Eight of these go into each pair of gearheads, 2,400 a year, to press a little grease into the output bearing and then shut the bore for good. The bore opens in a face that is later bolted flat against a machine, so nothing may stand out of it. From that face it is threaded M6 for 7.5 mm, then smooth at Ø4.5 from 9.2 mm to a depth of 15 mm; the grease leaves through a cross hole that begins 13.5 mm down. An O-ring of 2.8 × 1 seals the plunger and must not be cut on its way in. It is driven by hand with an ordinary tool.

Screwing the plunger in is what moves the grease, so it is a short screw with a piston in front. The M6 head is 3.5 mm long and ends 0.5 mm under the face. The Ø4.4 piston has 0.1 mm of play in the bore and stops 2.2 mm short of the cross hole, which stays open.

The O-ring sits in a groove 1.4 mm wide with a Ø2.8 floor. In the Ø4.5 bore its 1 mm cord is squeezed to 0.85 mm. Free, it measures Ø4.8, so it slips through the thread's Ø5 core untouched.

A slot 1 mm wide and 1.2 mm deep takes a screwdriver. At this number, and with hardly any load, free-cutting 11SMnPb30 bar suits: the part is turned and threaded from it, slotted, and blackened.

The part in FreeCAD (millimetres):

```python
"""Grease plunger, about the z axis. The face in which its bore opens lies at z = 45, and the bore runs from there toward smaller z."""

import FreeCAD as App
import Part
from FreeCAD import Vector

C02, C05 = 0.2, 0.5
GREASE_M = 6
PLUNGER_Z, PLUNGER_L, PLUNGER_HEAD_L, PLUNGER_D = 44.5, 10.8, 3.5, 4.4
PLUNGER_SLOT_W, PLUNGER_SLOT_DEPTH = 1, 1.2
O_RING_ID = 2.8
O_RING_Z = 35.2
O_GROOVE_W = 1.4
PLUNGER_OUTSIDE = [(PLUNGER_D - 2 * C02, PLUNGER_Z - PLUNGER_L), (PLUNGER_D, PLUNGER_Z - PLUNGER_L + C02),
                   (PLUNGER_D, PLUNGER_Z - PLUNGER_HEAD_L - (GREASE_M - PLUNGER_D) / 2),
                   (GREASE_M, PLUNGER_Z - PLUNGER_HEAD_L),
                   (GREASE_M, PLUNGER_Z - C05), (GREASE_M - 2 * C05, PLUNGER_Z)]


def section(outside):
    """The half section of a solid turned piece, from its outer outline."""
    corners = [(0, outside[0][1]), *outside, (0, outside[-1][1])]
    points = [Vector(d / 2, 0, z) for d, z in corners]
    return Part.Face(Part.makePolygon(points + points[:1]))


def ring(bore, d, z0, z1):
    """A plain ring."""
    base = Vector(0, 0, z0)
    return Part.makeCylinder(d / 2, z1 - z0, base).cut(Part.makeCylinder(bore / 2, z1 - z0, base))


plunger = section(PLUNGER_OUTSIDE).revolve(Vector(0, 0, 0), Vector(0, 0, 1), 360)
plunger = plunger.cut(ring(O_RING_ID, GREASE_M, O_RING_Z - O_GROOVE_W / 2, O_RING_Z + O_GROOVE_W / 2))
slot = Part.makeBox(2 * GREASE_M, PLUNGER_SLOT_W, 2 * PLUNGER_SLOT_DEPTH,
                    Vector(-GREASE_M, -PLUNGER_SLOT_W / 2, PLUNGER_Z - PLUNGER_SLOT_DEPTH))
plunger = plunger.cut(slot).removeSplitter()

result = plunger
Part.show(result)
```
